In a welding robot's elbow, a motor beside the joint drives the hollow input shaft of a reducer. This gear sits on that shaft. Datum: the shaft's axis and its end face.
- Pinion: 26 teeth, module 1.5, 20°, on an axis 58.5 mm away. Its teeth run from 2 mm below the end face to 17 mm above it.
- Reduction 2:1, total backlash about 0.15 mm.
- Shaft end: 60 mm across, with a 39 mm spigot 3 mm high and six M4 threads on a 51 mm circle. A fixed 30 mm cable tube passes through the middle.
- Torque at the gear 3.6 N m rated, 9 N m peak, both ways, at up to 2,470 rpm.
- Greased room, 119 mm across and 21 mm high above the end face.
- 400 a year.

Two to one on 26 teeth gives 52 teeth, a pitch circle of 78 mm and a tip circle of 81. The face is 15 mm wide, so the pinion overlaps it by 2 mm at each side and small errors in height don't matter.

At peak the tooth force is 9 / 0.039 = 230 N. Root bending is 230 / (15 × 1.5 × 0.41) = 25 MPa, so quenched and tempered 42CrMo4 carries it without a hardening step. I turn and drill the blank first and hob the teeth last, located on the finished 39 mm bore, so that they run true to the spigot. The teeth are thinned by 0.075 mm, half of the mesh's backlash.

Six M4 screws clamp it to the shaft. Their heads lie in 5 mm counterbores, 1 mm below the face, so nothing stands out into the room above.

CAD program (FreeCAD, mm):

```python
"""J3 centre gear."""

import math
import FreeCAD as App
import Part
from FreeCAD import Vector

LEAD_IN = 0.5
CLEARANCE = {3: 3.4, 4: 4.5, 5: 5.5, 6: 6.6, 8: 9, 10: 11, 16: 18}
COUNTERBORE = {3: 6.5, 4: 8, 5: 10, 6: 11, 8: 15, 10: 18, 16: 32}


def circle_of(n, pcd):
    turns = [math.radians(360 * k / n) for k in range(n)]
    return [(pcd / 2 * math.cos(a), pcd / 2 * math.sin(a)) for a in turns]


J3_BORE = 33  # for cables
J3_HEAD = (60, 7, 51, 4)  # input end: across, high, screw circle, screw
INPUT_SPIGOT = 6
MODULE = 1.5
BACKLASH = 0.075
J3_TEETH = 52
WHEEL_FACE = 15


def involute_gear(teeth):
    """A spur gear's face, with a tooth on +x and flanks of 20 degrees."""
    pitch, pressure = MODULE * teeth / 2, math.radians(20)
    base, root, tip = pitch * math.cos(pressure), pitch - 1.25 * MODULE, pitch + MODULE
    thick = math.pi / 2 * MODULE - BACKLASH

    def involute(angle):
        return math.tan(angle) - angle

    def half(r):
        return thick / (2 * pitch) + involute(pressure) - involute(math.acos(min(base / r, 1)))

    def at(r, angle):
        return Vector(r * math.cos(angle), r * math.sin(angle), 0)

    edges, radii = [], (root, (root + tip) / 2, tip)
    for k in range(teeth):
        turn, ahead = 2 * math.pi * k / teeth, 2 * math.pi * (k + 1) / teeth
        edges += [
            Part.Arc(*[at(r, turn - half(r)) for r in radii]).toShape(),
            Part.Arc(*[at(tip, turn + way * half(tip)) for way in (-1, 0, 1)]).toShape(),
            Part.Arc(*[at(r, turn + half(r)) for r in radii[::-1]]).toShape(),
            Part.LineSegment(at(root, turn + half(root)), at(root, ahead - half(root))).toShape(),
        ]
    return Part.Face(Part.Wire(edges))


def chamfered_bore(d, z0, z1):
    r = d / 2
    return [
        Part.makeCylinder(r, z1 - z0, Vector(0, 0, z0)),
        Part.makeCone(r + LEAD_IN, r, LEAD_IN, Vector(0, 0, z0)),
        Part.makeCone(r, r + LEAD_IN, LEAD_IN, Vector(0, 0, z1 - LEAD_IN)),
    ]


WHEEL_SUNK = 5

wheel = involute_gear(J3_TEETH).extrude(Vector(0, 0, WHEEL_FACE))
for tool in chamfered_bore(J3_BORE + INPUT_SPIGOT, 0, WHEEL_FACE):
    wheel = wheel.cut(tool)

screw_circle, screw = J3_HEAD[2:]
for x, y in circle_of(6, screw_circle):
    wheel = wheel.cut(Part.makeCylinder(CLEARANCE[screw] / 2, WHEEL_FACE, Vector(x, y, 0)))
    wheel = wheel.cut(Part.makeCylinder(COUNTERBORE[screw] / 2, WHEEL_SUNK, Vector(x, y, WHEEL_FACE - WHEEL_SUNK)))

result = wheel
Part.show(result)
```
